An encoder body 50 mm across rides on the end of a motor's shaft, and this piece must stop it from turning while letting it follow the shaft's small wobble and end movement. Use the encoder's front face and the shaft's axis as datum. Two M3 threads in that face lie 38 mm apart, above and below the axis, each with a 1 mm spacing washer of 6 mm diameter in front of it. The fixed supports are two posts with M3 threads, 33 mm left and right of the axis; their tops face rearward, 5.7 mm behind the datum face. A hub of 19 mm diameter turns in the middle. The encoder's zero has to be trimmed by about 2° either way at assembly. It works at up to about 110 °C, and 12,000 are needed a year.

Turning must be stiff and everything else soft, which thin flat strip manages in every way but one: 0.3 mm spring steel 301 resists in its own plane and flexes out of it. Left and right, the steps in the wings bend. Up and down they are loaded in their own plane, as they are in turning, and stay stiff. Run-out of the shaft's end therefore loads the encoder's bearings, and must be measured and kept within the limit that the encoder's maker gives. So the arm as drawn does not let the encoder follow the shaft's wobble up and down, and misses that need. It must be changed to a flat frame round the encoder, with one pair of steps left and right to the posts and a second pair above and below to the encoder's screws. Each pair then bends one way, and turning still loads all four steps in their own plane. A 46 mm disc, bored 24 mm to clear the turning hub, is screwed to the encoder. Two wings 14 mm wide reach out to the posts.

The disc lies in front of the 1 mm washers and the wings rest on the posts, so each wing steps back 5.7 + 1 + 0.3 = 7 mm. The steps stand 26.7 mm from the axis and clear the encoder's side by 1.7 mm.

The screw holes in the wings are slots, 3 mm longer than they are wide. At 33 mm from the axis that trims the zero by 2.6° either way. One die blanks the part, and a multi-slide bends both wings at a 1.2 mm inside radius.

The part in CadQuery (millimetres):

```python
"""Torque arm. z runs rearward on the shaft's axis from the front of the disc, 1.3 mm in front of the encoder's face; y is up."""

import cadquery as cq

M3_CLEAR = 3.4
ENCODER_HOLES = 38
ARM_T, ARM_BEND_R, ARM_W, ARM_RISE, ARM_LEG, ARM_TIP = 0.3, 1.2, 14, 7, 26.7, 38
ARM_D = 46
ARM_BORE = 24
ARM_HOLES = 66

ENCODER_SCREWS = [(0, ENCODER_HOLES / 2), (0, -ENCODER_HOLES / 2)]


def torque_arm_plan(longer, height):
    """The arm seen along the shaft; its blank has wings that are longer."""
    return (
        cq.Workplane("XY")
        .circle(ARM_D / 2)
        .extrude(height)
        .union(cq.Workplane("XY").rect(2 * (ARM_TIP + longer), ARM_W).extrude(height))
        .edges("|Z")
        .fillet(2)
        .faces(">Z")
        .workplane()
        .hole(ARM_BORE)
        .pushPoints(ENCODER_SCREWS)
        .hole(M3_CLEAR)
        .pushPoints([(ARM_HOLES / 2 + longer, 0), (-ARM_HOLES / 2 - longer, 0)])  # slots to trim the encoder's zero
        .slot2D(3 + M3_CLEAR, M3_CLEAR, 90)
        .cutThruAll()
    )


low, high, leg = ARM_T, ARM_RISE + ARM_T, ARM_LEG
inside, outside = ARM_BEND_R, ARM_BEND_R + ARM_T
half = (
    cq.Workplane("XZ")
    .moveTo(0, 0)
    .lineTo(leg + ARM_T - outside, 0)
    .tangentArcPoint((outside, outside))
    .lineTo(leg + ARM_T, ARM_RISE - inside)
    .tangentArcPoint((inside, inside))
    .lineTo(ARM_TIP, ARM_RISE)
    .lineTo(ARM_TIP, high)
    .lineTo(leg + outside, high)
    .tangentArcPoint((-outside, -outside))
    .lineTo(leg, low + inside)
    .tangentArcPoint((-inside, -inside))
    .lineTo(0, low)
    .close()
    .extrude(ARM_D, both=True)
)
arm = half.mirror("YZ", union=True).intersect(torque_arm_plan(0, high), clean=True)

result = arm
```
